The control antennas of a small quadcopter sit in a head higher than its battery. Design the upright that carries them and hides their cables.

Heights are from the deck's top. The upright stands on a stop at 3 mm inside a printed foot that supports it up to 34 mm. It ends against a stop in the head at 161 mm, and the head grips it from 131 mm up. Foot and head will be bored to suit your section, up to 12 mm outside.

Two coaxial cables, 1.1 mm thick, run up inside. Their spare length is coiled there and needs 8.3 mm clear, so that the foot can be lifted off its plugs. Side wind on the head is at most 1 N, acting at 167 mm. It is out in all weathers; we build 300 a year.

The coiled cable sets the bore and the two stops set the length; strength hardly matters. A tube of 10 mm outside and 9 mm inside leaves 0.35 mm round the 8.3 mm coil. It is sawn to 158 mm, from the foot's stop at 3 mm to the head's at 161.

The wind's 1 N acts 133 mm above the foot's support. On a section modulus of 33.8 mm³ that is 4 MPa, so a 0.5 mm wall is ample. I choose aluminium 7075-T6 because so thin a wall should resist dents when someone grabs the mast. It weighs 2,360 mm³ x 2.81 g/cm³ = 6.6 g.

There are no holes or threads: both ends are bonded into their sockets. Black paint protects it.

CAD program (build123d, mm):

```python
"""Mast. z = 0 is its lower end, on the foot's stop, 3 mm above the deck's top."""

from build123d import *

MAST_D = 10
MAST_BORE = 9
MAST_LENGTH = 158
LOW = (Align.CENTER, Align.CENTER, Align.MIN)
CENTRE = [(0, 0)]


def boss(points, d, z0, z1, plane=Plane.XY, mode=Mode.ADD):
    with Locations(*[plane.location * Pos(x, y, min(z0, z1)) for x, y in points]):
        Cylinder(d / 2, abs(z1 - z0), align=LOW, mode=mode)


def hole(points, d, z0, z1, plane=Plane.XY):
    boss(points, d, z0, z1, plane, Mode.SUBTRACT)


outside = MAST_D
bore = MAST_BORE
length = MAST_LENGTH

with BuildPart() as sleeve:
    boss(CENTRE, outside, 0, length)
    if bore:
        hole(CENTRE, bore, 0, length)

result = sleeve.part
```
